An arm on our floor robot swings about a sleeve, and this note covers that sleeve. The arm is aluminium sheet, 3 mm thick, with an 8.3 mm hole. On one side of it is a fixed hanger, on the other the flat face of a nylon knob or a steel washer, at least 10 mm across. An M5 thread passes through all of them and is tightened to about 2 Nm, roughly 2,000 N.

The arm must stay free however hard the thread is tightened. It swings only 10°, each time the robot crosses a threshold, under about 5 N. Dust is normal here and nobody will oil it. Each robot has two such places, and two more where the sleeve stands in a curved slot of the arm, 8.3 mm wide, whose ends stop the swing against it. We build 20 robots a year.

Tightening must clamp the sleeve and not the arm, so the sleeve is longer than the sheet: 3.4 mm against 3, which leaves 0.2 mm on each face.

It is turned from C360 brass, which cuts cleanly and runs dry against aluminium at this small load. The outside is 8 mm, 0.3 less than the arm's hole, enough for some dust without a noticeable rattle. The 5.2 mm bore passes the M5 thread. That leaves a 1.4 mm wall and an end face of 24 mm² inside the chamfer; 2,000 N on it is about 83 MPa, well below the brass's yield.

The nylon knobs can't take that pressure. In ordinary room air nylon yields at about 50 MPa, so the sleeve would sink into the knob's face, and the arm could lose its 0.2 mm and be gripped. So when the arms are fitted, a steel M5 washer, 10 mm across and 1 mm thick, goes between each knob and its sleeve. It spreads the 2,000 N over 56 mm² of nylon, about 35 MPa, and keeps the knob off the arm. The knob's 15 mm thread is long enough for it: hanger, sleeve, washer and locknut take about 14 mm.

Both ends are faced in the lathe, because the length is the size that counts. The outer edges have 0.2 mm chamfers so that the arm slips on.

The part in OpenSCAD (millimetres):

```openscad
// Pivot sleeve. Under a nylon knob, a steel M5 washer goes between knob and sleeve.

$fn = 96;

CARRIER_T = 3;
CARRIER_PLAY = 0.2;
SLEEVE_D = 8;
SLEEVE_L = CARRIER_T + 2 * CARRIER_PLAY;
BORE_R = 2.6;
CHAMFER = 0.2;

rotate_extrude()
    polygon([
        [BORE_R, 0],
        [SLEEVE_D / 2 - CHAMFER, 0],
        [SLEEVE_D / 2, CHAMFER],
        [SLEEVE_D / 2, SLEEVE_L - CHAMFER],
        [SLEEVE_D / 2 - CHAMFER, SLEEVE_L],
        [BORE_R, SLEEVE_L]
    ]);
```
